Two hardened 1.5 mm gear pins stand in a small servo. Their free ends need support in the aluminium cover, which has to slip onto both pins by hand and come off again for service.

Measured upward from the cover's inner face:
- The cover's hole is reamed to 2.5 mm for 1.1 mm, then drilled 2.4 mm to a depth of 1.6 mm.
- One pin's end reaches 1.3 mm in, the other's 1.1 mm; both have a 0.3 mm chamfer.
- A steel gear turns on the pin just below. Its end face stands 0.25 mm under the cover's inner face; it needs about 0.05 mm of clearance above it and must not rub on aluminium.
- Side load at stall: about 150 N, from the pin that reaches deeper.

The parts stay in the cover for life. Grease is present. Quantity: 6,000 a year, two per servo.

A steel gear end rubbing on one face and a steel pin sliding in the bore both suggest phosphor bronze, so this is a plain flanged bush, turned and reamed from bar.

The body is 2.515 mm in a 2.5 mm hole, a press of 0.015 mm. Pressing closes the bore by about 0.007 mm, so I ream it to 1.51 mm and the 1.5 mm pin still slips in. A 0.2 mm chamfer at the mouth guides the pin when the cover goes on blind.

The flange is 3.3 mm across and 0.2 mm thick. It stops the press at the right depth, gives the gear a bronze face to run on, and takes up 0.2 mm of the 0.25 mm gap, which leaves 0.05 mm of clearance.

The length of 1.5 mm puts the bush's upper end level with that of the deeper-reaching pin. Less the two chamfers, 1 mm carries the load: 150 / (1.5 x 1) = 100 MPa, and only at stall.

CAD program (OpenSCAD, mm):

```openscad
// Pin insert, the way up it sits in the cover. z = 0 is the flange's face toward the gear; the cover's inner face is at z = 0.2.

$fn = 96;

// the small one where the wall is thin or the mating piece has the full one
lead_in = 0.3;
small_lead_in = 0.2;

insert_d = 2.5;
insert_l = 1.5;
insert_flange_d = 3.3;
insert_flange_t = 0.2;
insert_bore = 1.51;
insert_press = 0.015;  // the press closes the bore by 0.007, so the cover still slips onto the pins

// a plain bush; its flange is the press stop and the gear's thrust face
module insert() {
    r = (insert_d + insert_press) / 2;
    flange_r = insert_flange_d / 2;
    bore_r = insert_bore / 2;

    rotate_extrude()
        polygon([
            [bore_r + small_lead_in, 0],
            [flange_r, 0],
            [flange_r, insert_flange_t],
            [r, insert_flange_t],
            [r, insert_l - lead_in],
            [r - lead_in, insert_l],
            [bore_r, insert_l],
            [bore_r, small_lead_in]
        ]);
}

insert();
```
